Two upright supports hold up the front of a clear test box's lid, one at each end. Design one that serves both sides.

Datum: the middle of its bottom edge, on the floor.

- Clear height between floor and lid: 240 mm.
- Floor and lid are 5 mm thick, each with two slots of 30.5 x 5.5 mm centred 25 mm either side of the middle.
- The front edge of floor and lid is 55 mm from the middle. Behind the support the side stays open for hands.
- Instruments up to 25 mm across pass through on the middle line, 63, 134 and 205 mm up.
- A stop button on the lid, 25 mm inboard and 25 mm in front of the middle, may be struck with 250 N. Assume that one support takes it all.
- It must not block the view.

Quantity: 20 a year.

The blow on the stop button decides this part: 250 N straight down on a thin, clear strip. I choose laser-cut acrylic, 90 mm wide, which stays 10 mm behind the front edge.

Treat it as a pin-ended column 240 mm high with a modulus of 3,000 MPa. At 5 mm thick it buckles at about 482 N. If it were as narrow all the way up as at its ports, 60 mm, it would still hold 321 N. A 4 mm sheet would buckle at 247 N even without ports, so I take 5 mm. The blow lands off the strip's middle, so a test must confirm the margin. The 5 mm sheet also fits the slots.

Two tabs at each end, 30 mm wide and 5 high, locate it for cementing. The three ports are 30 mm across, with 41 mm of sheet between them and 20 mm above the top one. The outline is symmetrical, so one cut file serves left and right.

CAD program (build123d, mm):

```python
"""Cheek, drawn flat: y runs up from the floor, and z through the sheet from one face. The origin is the middle of the bottom edge on that face."""

from build123d import *

sheet = 5
box_height = 240
wall_port_z = 63
wall_port_rise = 71
cheek_width = 90
tab_w = 30
cheek_tabs = (-25, 25)
cheek_port_d = 30


def plate(outline, drilled=()):
    with BuildPart() as part:
        extrude(outline, amount=sheet)
        for place, size in drilled:
            with Locations(place):
                Hole(size / 2)
    return part.part


with BuildSketch() as outline:
    Rectangle(cheek_width, box_height, align=(Align.CENTER, Align.MIN))
    with Locations(*[(x, box_height / 2) for x in cheek_tabs]):
        Rectangle(tab_w, box_height + 2 * sheet)
    with Locations(*[(0, wall_port_z + k * wall_port_rise) for k in range(3)]):
        Circle(cheek_port_d / 2, mode=Mode.SUBTRACT)

result = plate(outline.sketch)
```
